Bottom plate of a small indoor robot's chassis; 30 a year. Datum: plate centre, front toward −y, mm.
- Rests on two side-wall flanges, screwed from below with M3 at (±82.5, ±67 and ±130). The side walls are 182 apart inside, with 2 mm inside bend radii; the end walls are 310 apart.
- M3 threads for circuit boards held 8 above the underside: (±68, −120 and −148), (−6, −139), (25.5 and 82.5, ±56).
- M3 threads for a battery strap above at (−48, ±68.5) and a sensor bracket below at (±12, −75).
- M3 screws pass up into posts at (±30, ±146), (0, −12), (0, 20), (0, 68) and battery stops at (−71.8 and −24.2, ±34.5).
- A 9 mm grommet hole at (42, −64).
- The three centre-line posts bring down 133 N.
- Carries heat away from two pads at (±53, −134).
- One person assembles it, without holding nuts.

The plate must spread a central load, carry heat and hold many threads. Aluminium 5052 does all three, and it is soft enough for self-clinching nuts and standoffs, which give 2 mm sheet full M3 threads.

Between the flange screws it spans 165 mm. Taking 150 mm of its length as the beam, 133 × 165/4 over 150 × 2²/6 gives 55 MPa, well below yield.

It measures 177 by 309 mm. That leaves 0.5 mm at each end wall and keeps the long edges 0.5 mm clear of the side walls' bend radii, so the plate lies flat on the flanges.

The outline is laser-cut. The 21 clinch holes are drilled to 4.2 mm, because a clinched part needs a true, close hole. Posts and stops get plain 3.4 mm clearance holes.

CAD program (build123d, mm):

```python
"""Floor."""

from build123d import *

SIDES = (-1, 1)
CLEAR = {2: 2.4, 2.5: 2.9, 3: 3.4, 4: 4.5}  # clearance holes by thread
CLINCH_HOLE = 4.2
SHEET = 2  # thickness of the plate
FLANGE_HOLE_X = 82.5
FLOOR_W = 177
FLOOR_L = 309
FLOOR_SCREWS = [(s * FLANGE_HOLE_X, y) for s in SIDES for y in (-130, -67, 67, 130)]
DECK_END_Y = 146
DECK_POSTS = [(s * 30, e * DECK_END_Y) for s in SIDES for e in SIDES]
MIDDLE_POSTS = [(0, y) for y in (-12, 20, 68)]  # they bring the 133 N down to the plate
LEAD_HOLE = 9
DRIVE_Y = -134
DRIVE_HOLES = [*[(s * 68, e * 14) for s in SIDES for e in SIDES], (-6, -5)]
IO_X = 45.5
IO_HOLES = [(s * 56, y) for s in SIDES for y in (-37, 20)]
DRIVE_SCREWS, IO_SCREWS = [(x, DRIVE_Y + y) for x, y in DRIVE_HOLES], [(IO_X - y, x) for x, y in IO_HOLES]
CELL_D = 23
PACK_X = -48
PACK_SLEEVE_W = 41
STRAP_SCREW_Y = 68.5
STOP_D = 6
RANGER_Y = -88
RANGER_FOOT_X = 12
RANGER_FOOT = 20
RANGER_LEAD_AT = (42, -64)
STRAP_SCREWS = [(PACK_X, e * STRAP_SCREW_Y) for e in SIDES]
RANGER_SCREWS = [(s * RANGER_FOOT_X, RANGER_Y + RANGER_FOOT - 7) for s in SIDES]
FLOOR_NUTS = FLOOR_SCREWS + RANGER_SCREWS
PACK_STOPS = [(PACK_X + s * ((PACK_SLEEVE_W + STOP_D) / 2 + 0.3), e * 1.5 * CELL_D) for s in SIDES for e in SIDES]  # in the grooves between the cells

with BuildPart() as floor:
    with BuildSketch():
        RectangleRounded(FLOOR_W, FLOOR_L, 2)
    extrude(amount=SHEET)
    with Locations(*FLOOR_NUTS, *STRAP_SCREWS, *DRIVE_SCREWS, *IO_SCREWS):
        Hole(CLINCH_HOLE / 2)
    with Locations(*DECK_POSTS, *MIDDLE_POSTS, *PACK_STOPS):
        Hole(CLEAR[3] / 2)
    with Locations(RANGER_LEAD_AT):
        Hole(LEAD_HOLE / 2)

result = floor.part
```
